Design the panel that closes the back of a bench shaker incubator above its base, lets out the warm air that enters through slots at z 60, and keeps to IP31. In mm from the machine's middle (x, to the right seen from the front) and the bench (z), the base's rear wall ends at z 107 with M4 threads at x ±150, z 98, and its sides rise to z 146; the cover, 358 wide inside and with its top's underside at z 429, is screwed to the panel's flanks by M4 screws at z 400, 12 mm ahead of the panel's outer face. A USB type B socket sits at x 120, z 385 with M3 screws 28 mm apart, and a heater cut-out at x -45, z 352 is reset through a hole closed by an 8 mm plug; we build 600 machines a year.

The panel closes the back and gives the cover something to screw to. It is 1 mm DC01 steel, laser-cut and powder-coated, with three bends that form 22 mm flanges along the top and both sides.

The side flanges carry clinch nuts for the cover's screws, since 1 mm of sheet holds little more than one turn of an M4 thread. They start at z 148, 2 mm above the base's sides. Below them the sheet runs on flat to z 89, so it laps the base's rear wall by 18 mm with the two screws in the middle of the lap.

Twenty slots, 30 mm high, sit at z 385. That is 325 mm above the base's slots, so warm air rises out by itself. They are 2.4 mm wide, under the 2.5 mm probe of IP3X. A 13 x 12 mm opening takes the USB socket, and the 8 mm hole is in line with the reset button.

The part in CadQuery (millimetres):

```python
"""Rear panel."""

import cadquery as cq

SIDES = (-1, 1)
CLEAR = {3: 3.4, 4: 4.5, 5: 5.5}  # clearance holes
CLINCH = {3: (4.2, 6.3, 1.5), 4: (5.4, 7.9, 2), 5: (6.4, 8.7, 2)}  # clinch nuts: shank, body, height

T = 1
HALF = 180
TOP = 430
REAR = 335
BASE_SIDE = 146
BASE_END = 107
FLANGE = 22
VENT = (2.4, 30, 8)  # slots for IP31: width, length, pitch
LUG = 18
HEATER_Z = 352
# places on the rear face: x, z
USB = (120, 385)
RESET_PLUG = (-45, HEATER_Z)
RESET_HOLE = 8
REAR_SCREWS = [(s * 150, 98) for s in SIDES]
USB_SCREWS = [(USB[0] + s * 14, USB[1]) for s in SIDES]
CORNER_SCREW = (REAR - 12, 400)  # y, z on both sides


def block(width, depth, bottom, top):
    """A block centred on x that starts at the front of the flanges."""
    return cq.Workplane("XY", origin=(0, REAR - FLANGE, bottom)).box(
        width, depth, top - bottom, centered=(True, False, False)
    )


def bores(points, d, reach=6):
    """Holes that reach to both sides of the rear face."""
    return cq.Workplane("XZ", origin=(0, REAR, 0)).pushPoints(points).circle(d / 2).extrude(reach, both=True)


x, top = HALF - T, TOP - T

# rear wall with the top flange
width, bottom = 2 * (x - 2 * T), BASE_END - LUG
wall = (
    block(width, FLANGE, bottom, top).edges(">Y and >Z").fillet(2 * T)
    .cut(block(width, FLANGE - T, bottom, top - T).edges(">Y and >Z").fillet(T))
)

# rear wall with the side flanges
bottom, side_top = BASE_SIDE + 2, top - 2 * T
sides = (
    block(2 * x, FLANGE, bottom, side_top).edges("|Z and >Y").fillet(2 * T)
    .cut(block(2 * (x - T), FLANGE - T, bottom, side_top).edges("|Z and >Y").fillet(T))
)

vents = (
    cq.Workplane("XZ", origin=(0, REAR, 385))
    .rarray(VENT[2], 1, 20, 1)
    .slot2D(VENT[1], VENT[0], 90)
    .extrude(5, both=True)
)

# USB type B
usb = cq.Workplane("XZ", origin=(0, REAR, 0)).center(*USB).rect(13, 12).extrude(5, both=True)

corner_bores = cq.Workplane("YZ").center(*CORNER_SCREW).circle(CLINCH[4][0] / 2).extrude(HALF, both=True)

result = (
    wall.union(sides)
    .cut(vents)
    .cut(usb)
    .cut(bores(REAR_SCREWS, CLEAR[4]))
    .cut(corner_bores)
    .cut(bores(USB_SCREWS, CLEAR[3]))
    .cut(bores([RESET_PLUG], RESET_HOLE))
)
```
